A crop drone needs a 20 L tank for farm chemicals that lifts out upward. The datum is the tray's top, midway between the tank's four feet; x runs rearward, in mm. The feet, 24 across and 13.5 high, are welded on at x ±18, y ±104. Two frame plates surround the tank between 188 and 243 up, with an opening 278 wide, from x −121 to 110, its front corners cut off. A hood's floor lies 270 up, with an opening 274 wide; above it the tank may spread, to 470 up. A battery box stands behind x 113. Pump and meter fill the space ahead of x −106, up to 70 high. A welded outlet fitting needs a 22 hole in the floor at x −69, y 62, and a welded filler neck a 99 hole on top. Full, it sees 1.9 g. We need 150 a year.

HDPE resists the chemicals and can be welded. At 150 a year, rotational moulding suits a hollow body this size, because its mould is cheap. It asks for an even wall, here 3 mm, and round corners, here mostly 10 mm.

The body is 268 mm wide, which leaves 5 mm a side in the frame and 3 mm in the hood for moulding scatter and swelling. It steps forward above the pump and spreads to 306 mm long above the hood. Pockets in the underside take the feet, so the rest of the floor can lie only 2.5 mm above the tray and drain to the outlet.

The filler's seat tilts 11 degrees forward, toward the person pouring. Behind it a 55 mm dome adds volume, and a low arch joins the two so that the dome's air can leave during filling, until the liquid reaches the arch's roof. The 42 mm of the dome above that, about 0.3 L, stay full of air. The tank holds about 20.3 L to the filler's lip. The brief's 20 L set the height of its top: 15 mm lower, together with the filler's seat, the dome and the arch, it would lose 1.1 L over its 740 cm² and hold 19.2 L, 4% short. The dome ends 413 mm up, within the 470 allowed.

The part in FreeCAD (millimetres):

```python
"""Tank. The brief's datum lies at x -72, y 0, z 276.5 here."""

import math
import FreeCAD as App
import Part
from FreeCAD import Vector

TRAY_X = -72
TANK_W, TANK_WALL, TANK_R = 268, 3, 10
TANK_FRONT, TANK_BACK, TANK_NOSE, TANK_TAIL, TANK_CHEST = -173, 33, -218, 88, -188
TANK_FLOOR, CHEST_Z = 279, 356
POCKET_Z, POCKET_W = 290, 68  # a recess in each side takes two feet
POCKET_Y, POCKET_R, POCKET_RAMP = 88, 16, 14  # the floor drains between the two
NECK_AT, NECK_TILT = (-146, 642), 11
NECK_SEAT, NECK_ROUND = 120, 5.5
TANK_CHAMFER = ((TANK_NOSE, 62), (-150, TANK_W / 2))
NOSE_Z, TAIL_Z = 620, 640  # high enough for 20 L
DOME_AT, DOME_R, DOME_H, DOME_FOOT = -4, 68, 55, 76
ARCH_X, ARCH_Z, ARCH_R = -105, 647, 24  # from the filler's seat to the dome, whose air it lets out until the liquid reaches the arch's roof
FILLER_HOLE = 99
OUTLET_AT = (-141, 62)
OUTLET_HOLE = 22


def outline(corners, wall=0.0):
    """A face in XY from counterclockwise corners (x, y, radius), drawn in by wall."""
    pieces = []
    for (x0, y0, _), (x, y, radius), (x1, y1, _) in zip([corners[-1], *corners[:-1]], corners, [*corners[1:], corners[0]]):
        before = Vector(x - x0, y - y0, 0).normalize()
        after = Vector(x1 - x, y1 - y, 0).normalize()
        turn = math.atan2(before.cross(after).z, before.dot(after))  # negative where the corner points inwards
        inward = Vector(-before.y - after.y, before.x + after.x, 0).normalize()
        corner = Vector(x, y, 0) + inward * (wall / math.cos(turn / 2))
        if radius:
            r = radius - math.copysign(wall, turn)
            reach = r * math.tan(abs(turn) / 2)
            middle = corner + inward * math.copysign(r / math.cos(turn / 2) - r, turn)
            pieces.append((corner - before * reach, middle, corner + after * reach))
        else:
            pieces.append((corner,))
    edges = []
    for last, piece in zip([pieces[-1], *pieces[:-1]], pieces):
        edges.append(Part.LineSegment(last[-1], piece[0]).toShape())
        if len(piece) == 3:
            edges.append(Part.Arc(*piece).toShape())
    return Part.Face(Part.Wire(edges))


FILLER = App.Placement(Vector(NECK_AT[0], 0, NECK_AT[1]), App.Rotation(Vector(0, 1, 0), -NECK_TILT))


def sharp(part, edge):
    """Whether the faces on the two sides of an edge meet at an angle."""
    point = edge.valueAt((edge.FirstParameter + edge.LastParameter) / 2)
    normals = [face.normalAt(*face.Surface.parameter(point)) for face in part.Faces if any(edge.isSame(e) for e in face.Edges)]
    return len(normals) == 2 and math.degrees(normals[0].getAngle(normals[1])) > 5


def cylinder_edges(part, radius):
    """The edges of the part's cylindrical face of this radius."""
    return [e for face in part.Faces
            if isinstance(face.Surface, Part.Cylinder) and abs(face.Surface.Radius - radius) < 1e-6
            for e in face.Edges]


def tank_pocket(wall):
    """A recess in the floor's edge with ramps all round, or with wall its hump inside the tank."""
    depth = POCKET_Z - TANK_FLOOR
    shift = wall * math.tan(math.atan2(depth, POCKET_RAMP) / 2)
    wires = []
    for z, more in ((POCKET_Z, shift), (TANK_FLOOR - depth, shift + 2 * POCKET_RAMP)):
        x, r = POCKET_W / 2 + more, POCKET_R + more
        y0, y1 = POCKET_Y - more, POCKET_Y + 2 * POCKET_W + more
        section = outline([(-x, y0, r), (x, y0, r), (x, y1, r), (-x, y1, r)])
        wires.append(section.translated(Vector(0, 0, z + wall)).OuterWire)
    pocket = Part.makeLoft(wires, True, True)
    top = [e for e in pocket.Edges if e.CenterOfMass.z > POCKET_Z + wall - 0.1]
    return pocket.makeFillet(TANK_R + 2 + wall, top)


def tank_dome(wall):
    """The dome about the z axis, with the deck at z 0."""
    slope = math.atan2(DOME_FOOT / 2, DOME_FOOT)
    normal = Vector(math.sin(slope), 0, math.cos(slope))
    down = Vector(math.cos(slope), 0, -math.sin(slope))
    up = Vector(0, 0, 1)
    centre = Vector(0, 0, DOME_H - DOME_R)
    # the round between the ball and its skirt
    r = TANK_R - 2
    rise = DOME_FOOT * math.sin(slope) + r - centre.z * math.cos(slope)
    hollow = centre + normal * rise + down * math.sqrt((DOME_R + r) ** 2 - rise ** 2)
    out = (hollow - centre).normalize()

    base = Vector(0, 0, -wall - 1)
    foot = Vector(DOME_FOOT + (wall + 1) / math.tan(slope) - wall / math.sin(slope), 0, -wall - 1)
    skirt = hollow - normal * (r + wall)
    ball = centre + out * (DOME_R - wall)
    top = centre + up * (DOME_R - wall)
    profile = Part.Wire([
        Part.LineSegment(base, foot).toShape(),
        Part.LineSegment(foot, skirt).toShape(),
        Part.Arc(skirt, hollow - (normal + out).normalize() * (r + wall), ball).toShape(),
        Part.Arc(ball, centre + (out + up).normalize() * (DOME_R - wall), top).toShape(),
        Part.LineSegment(top, base).toShape(),
    ])
    return Part.Face(profile).revolve(Vector(0, 0, 0), up, 360)


def tank_body(wall=0.0):
    """The tank as a solid, or with wall the room inside it."""
    rake = math.degrees(math.atan2(TAIL_Z - NOSE_Z, TANK_TAIL - TANK_NOSE))
    deck = (App.Placement(Vector(TANK_NOSE, 0, NOSE_Z), App.Rotation(Vector(0, 1, 0), -rake))
            * App.Placement(Vector(DOME_AT - TANK_NOSE, 0, 0), App.Rotation()))

    # the chest above the pump
    side = outline([(x, z, TANK_R + 2) for x, z in (
        (TANK_FRONT, TANK_FLOOR), (TANK_BACK, TANK_FLOOR), (TANK_BACK, 554), (TANK_TAIL, 557), (TANK_TAIL, TAIL_Z),
        (TANK_NOSE, NOSE_Z), (TANK_NOSE, 586), (TANK_CHEST, 562), (TANK_CHEST, CHEST_Z + 16), (TANK_FRONT, CHEST_Z))], wall)
    side.Placement = App.Placement(Vector(0, TANK_W, 0), App.Rotation(Vector(1, 0, 0), 90))
    body = side.extrude(Vector(0, -2 * TANK_W, 0))  # the plan view trims it to width

    (x0, y0), (x1, y1) = TANK_CHAMFER
    half = [(x0 - (x1 - x0) / 4, y0 - (y1 - y0) / 4, 0), (x1, y1, 2 * TANK_R), (2 * TANK_TAIL, y1, 0)]
    plan_view = outline([*((x, -y, r) for x, y, r in half), *reversed(half)], wall)
    body = body.common(plan_view.extrude(Vector(0, 0, 700)))

    pocket = tank_pocket(wall).translated(Vector(TRAY_X, 0, 0))
    body = body.cut(pocket)
    body = body.cut(pocket.rotated(Vector(TRAY_X, 0, 0), Vector(0, 0, 1), 180))
    rims = [e for e in body.Edges
            if e.CenterOfMass.z < TANK_FLOOR + wall + 0.1
            and abs(e.CenterOfMass.x - TRAY_X) < POCKET_W
            and abs(e.CenterOfMass.y) < TANK_W / 2 - wall - 1]
    body = body.makeFillet(TANK_R + 2 - wall, rims)
    body = body.makeFillet(TANK_R - wall, [e for e in body.Edges if sharp(body, e)])

    dome = tank_dome(wall)
    dome.Placement = deck
    body = body.fuse(dome)

    # the filler's seat
    collar = Part.makeCylinder(NECK_SEAT / 2 - wall, NECK_SEAT / 3, Vector(0, 0, -wall - NECK_SEAT / 3))
    collar = collar.makeFillet(NECK_ROUND - wall, [e for e in collar.Edges if e.CenterOfMass.z > -wall - 0.1])
    collar.Placement = FILLER
    body = body.fuse(collar)
    seat = [e for e in cylinder_edges(body, NECK_SEAT / 2 - wall) if isinstance(e.Curve, Part.Ellipse)]
    body = body.makeFillet(2 + wall, seat)

    arch = Part.makeCylinder(ARCH_R - wall, DOME_AT - ARCH_X)
    arch.Placement = App.Placement(Vector(ARCH_X, 0, ARCH_Z - ARCH_R), App.Rotation(Vector(0, 1, 0), 90))
    body = body.fuse(arch)
    return body.makeFillet(2 + wall, cylinder_edges(body, ARCH_R - wall))


tank = tank_body().cut(tank_body(TANK_WALL))

filler_hole = Part.makeCylinder(FILLER_HOLE / 2, 4 * TANK_WALL, Vector(0, 0, -2 * TANK_WALL))
filler_hole.Placement = FILLER
tank = tank.cut(filler_hole)

outlet_hole = Part.makeCylinder(OUTLET_HOLE / 2, 4 * TANK_WALL, Vector(*OUTLET_AT, TANK_FLOOR - 2 * TANK_WALL))
tank = tank.cut(outlet_hole)

result = tank
Part.show(result)
```
